- Keeps fingers, wires and grease apart at a breaker's charging gear. Datum: x right, y rearward, z up.
- It stands between a bracket at x = 44 and a plate at x = 89, on two hexagon pillars, 7 across flats, at (y, z) = (47, 23) and (80.5, 70.5).
- Gears, tip radius at (y, z): 32.5 at (42, 104), x = 77 to 83, hub 28 across toward the bracket; 27.5 at (48.1, 64.5), x = 83.8 to 87.8, with a pinion from x = 76.7 and a 12 mm clip before it; pinion 9.5 at (71, 38), from x = 83.4.
- On that last shaft, a worm wheel of radius 16.8, x = 55 to 61; its worm lies above, at z = 59.
- The worm's motor, 32 across, ends at y = 50 on a flange of the bracket, y = 50 to 52 and z = 44.5 to 73.5, which shuts the worm's front; the breaker's body, at y = 90, shuts its rear. A cam of radius 28 turns about the large wheel's axis at x = 51 to 56.
- A moving spring, x = 63 to 77, and a rod need the space behind y = 72 above z = 77; the spring leans forward as it rises, and at z = 104 needs all behind y = 61.
- Slow gears, 10 to 115 rpm, but a worm at 4600; greased for life; 4,000 a year.

The spur gears sit near the plate and the worm wheel near the bracket, so the guard is a pan on one side of a floor and a trough on the other. Both draw along x, which makes it one injection moulding with a simple two-part tool. Glass-filled flame-retardant PA6 resists grease and stays stiff at 1.8 mm; the draft thins trough and roof to 1.2 mm at the bracket.

The pan follows the tips of the two larger gears at about 0.8 mm, and passes the last pinion at about 8 mm. Its top is left open at the large wheel's axis, as the meshes lie below. The floor, at x = 74.4, has openings for the hub, the clip and the shaft with its pinion, so the guard slips over the two larger gears and the last shaft goes in after it.

The trough wraps the underside of the worm wheel, and a roof covers the worm. Trough and roof end at x = 44.4, which makes the guard 44.6 mm long and leaves it 0.4 mm of play between plate and bracket. At the full 45 mm it would have none: a moulding a few tenths too long, or swollen by damp, would keep the bracket from seating on its pillars. Two 8.2 mm holes locate the guard on the pillars, so it needs no screws. A corner is cut away for the spring and the rod.

The model, in CadQuery:

```python
"""Gear guard. Keeps fingers and wires out of the meshes, and the grease in. It sits on the pillars, between the gear plate and the motor's bracket."""

from math import acos, asin, atan2, cos, degrees, radians, sin, sqrt, tan
import cadquery as cq

DRAFT = 0.6
BODY_FRONT = 90


def polar(r, angle):
    return cq.Vector(r * cos(radians(angle)), r * sin(radians(angle)))


def heading(v):
    return degrees(atan2(v.y, v.x))


def knee(a, ra, b, rb, side):
    """Where a link of length ra from a meets one of length rb from b; side 1 is left of the way from a to b."""
    d = (b - a).Length
    return a + polar(ra, heading(b - a) + side * degrees(acos((ra * ra + d * d - rb * rb) / (2 * ra * d))))


def centres(module, teeth):
    return module * sum(teeth) / 2


CAM = cq.Vector(42, 104)
MOTOR_Z = 59
MOTOR_D = 32
WORM_MODULE = 0.8
WORM_D = 10
WORM_TEETH = 40
MODULE = 1
PINION_TEETH = 17
MIDDLE_TEETH = 53
WHEEL_TEETH = 63
WORM_SHAFT = cq.Vector(71, MOTOR_Z - WORM_D / 2 - centres(WORM_MODULE, [WORM_TEETH]))
GEAR_AXLE = knee(CAM, centres(MODULE, [WHEEL_TEETH, PINION_TEETH]), WORM_SHAFT, centres(MODULE, [MIDDLE_TEETH, PINION_TEETH]), -1)
BRACKET_X = 44
GEAR_PLATE_X = 89
PILLARS = [cq.Vector(47, 23), cq.Vector(80.5, 70.5)]
HUB_R = 14
GUARD_X, GUARD_T, GUARD_GAP, GUARD_REAR, GUARD_TOP = 74.4, 1.8, 0.8, 87, 76.6
GUARD_PLAY = 0.4  # before the bracket, for the moulding's tolerance and its swelling
WORM_GUARD = WORM_MODULE * (WORM_TEETH + 2) / 2 + GUARD_GAP + GUARD_T


def flank_angle(a, ra, b, rb):
    """Where the right-hand flank from circle a to circle b touches them both."""
    return heading(b - a) - degrees(acos((ra - rb) / (b - a).Length))


def along_x(profile, x0, x1, draft):
    """Lofts a profile in (y, z) from x0 to x1; profile(inset) draws it, moved inwards by inset."""
    inset = abs(x1 - x0) * tan(radians(draft))
    start = profile(0).val().translate(cq.Vector(x0, 0, 0))
    end = profile(inset).val().translate(cq.Vector(x1, 0, 0))
    return cq.Workplane(obj=cq.Solid.makeLoft([start, end], True))


def arm(a, ra, b, rb):
    """Two circles and the straight flanks between them."""
    way = heading(b - a)
    right = flank_angle(a, ra, b, rb)
    left = 2 * way - right
    p, q, r, s = a + polar(ra, left), a + polar(ra, right), b + polar(rb, right), b + polar(rb, left)
    return (
        cq.Workplane("YZ")
        .moveTo(p.x, p.y)
        .threePointArc(a - polar(ra, way), q)
        .lineTo(r.x, r.y)
        .threePointArc(b + polar(rb, way), s)
        .close()
    )


def over_teeth(teeth, spare):
    return MODULE * (teeth + 2) + spare


def guard_pan(wall, inset):
    """Round the spur gears, or with a wall the room for them."""
    wheel, middle = (
        over_teeth(teeth, 2 * (GUARD_GAP + GUARD_T)) / 2 - wall - inset for teeth in (WHEEL_TEETH, MIDDLE_TEETH)
    )
    worm = WORM_GUARD - wall - inset
    rear, top = GUARD_REAR - wall - inset, CAM.y + 2 * wall - inset
    # the angles at which the arcs begin and end
    a0 = -180 - degrees(asin((top - CAM.y) / wheel))
    a1 = flank_angle(CAM, wheel, GEAR_AXLE, middle)
    a2 = flank_angle(GEAR_AXLE, middle, WORM_SHAFT, worm)
    a3 = -degrees(acos((rear - WORM_SHAFT.x) / worm))
    p, q, r = CAM + polar(wheel, a0), GEAR_AXLE + polar(middle, a1), WORM_SHAFT + polar(worm, a2)
    return (
        cq.Workplane("YZ")
        .moveTo(rear, top)
        .lineTo(p.x, p.y)
        .threePointArc(CAM + polar(wheel, (a0 + a1) / 2), CAM + polar(wheel, a1))
        .lineTo(q.x, q.y)
        .threePointArc(GEAR_AXLE + polar(middle, (a1 + a2) / 2), GEAR_AXLE + polar(middle, a2))
        .lineTo(r.x, r.y)
        .threePointArc(WORM_SHAFT + polar(worm, (a2 + a3) / 2), WORM_SHAFT + polar(worm, a3))
        .close()
    )


def spring_way(inset):
    """The opening spring passes here."""
    corner, top = cq.Vector(72, GUARD_TOP), CAM + cq.Vector(4, 5)
    slope = heading(top - corner)
    centre = corner + polar(4 / sin(radians(slope / 2)), slope / 2)
    r = 4 - inset
    p, q = top + polar(-inset, slope + 90), centre + polar(r, slope + 90)
    return (
        cq.Workplane("YZ")
        .moveTo(p.x, p.y)
        .lineTo(q.x, q.y)
        .threePointArc(centre + polar(r, slope / 2 + 180), centre + polar(r, 270))
        .lineTo(BODY_FRONT, GUARD_TOP + inset)
        .lineTo(BODY_FRONT, top.y)
        .close()
    )


def trough(inset):
    """Under the worm wheel."""
    outer, inner = WORM_GUARD - inset, WORM_GUARD - GUARD_T + inset
    rear, top = GUARD_REAR - 3 - inset, MOTOR_Z - MOTOR_D / 2 - inset
    dy, dz = rear - WORM_SHAFT.x, top - WORM_SHAFT.y
    return (
        cq.Workplane("YZ")
        .moveTo(WORM_SHAFT.x - sqrt(outer**2 - dz**2), top)
        .threePointArc(WORM_SHAFT + polar(outer, -135), (rear, WORM_SHAFT.y - sqrt(outer**2 - dy**2)))
        .lineTo(rear, WORM_SHAFT.y - sqrt(inner**2 - dy**2))
        .threePointArc(WORM_SHAFT + polar(inner, -135), (WORM_SHAFT.x - sqrt(inner**2 - dz**2), top))
        .close()
    )


def roof(inset):
    """Over the worm."""
    front = WORM_SHAFT.x - WORM_GUARD
    return (
        cq.Workplane("YZ")
        .moveTo((front + GUARD_REAR) / 2, GUARD_TOP - GUARD_T / 2)
        .rect(GUARD_REAR - front - 2 * inset, GUARD_T - 2 * inset)
    )


guard = along_x(lambda inset: guard_pan(0, inset), GUARD_X, GEAR_PLATE_X, DRAFT)
room = along_x(lambda inset: guard_pan(GUARD_T - 0.1, inset), GEAR_PLATE_X, GUARD_X + GUARD_T, DRAFT)
guard = guard.cut(room.faces("<X").edges().fillet(0.5))
guard = guard.cut(along_x(spring_way, GUARD_X, GEAR_PLATE_X, -DRAFT))
guard = guard.union(
    along_x(lambda inset: arm(PILLARS[0], 6.5 - inset, WORM_SHAFT, 14 - inset), GUARD_X, GUARD_X + GUARD_T, DRAFT)
)
guard = guard.union(along_x(trough, GUARD_X, BRACKET_X + GUARD_PLAY, DRAFT))
guard = guard.union(along_x(roof, GUARD_X, BRACKET_X + GUARD_PLAY, DRAFT))

openings = [(CAM, 2 * HUB_R + 1.5), (GEAR_AXLE, 13.5), (WORM_SHAFT, over_teeth(PINION_TEETH, 1)), *[(p, 8.2) for p in PILLARS]]
depth = GEAR_PLATE_X - GUARD_X
for at, d in openings:
    cone = cq.Solid.makeCone(
        d / 2, d / 2 + depth * tan(radians(DRAFT)), depth, cq.Vector(GUARD_X, at.x, at.y), cq.Vector(1, 0, 0)
    )
    guard = guard.cut(cq.Workplane(obj=cone))

result = guard
```
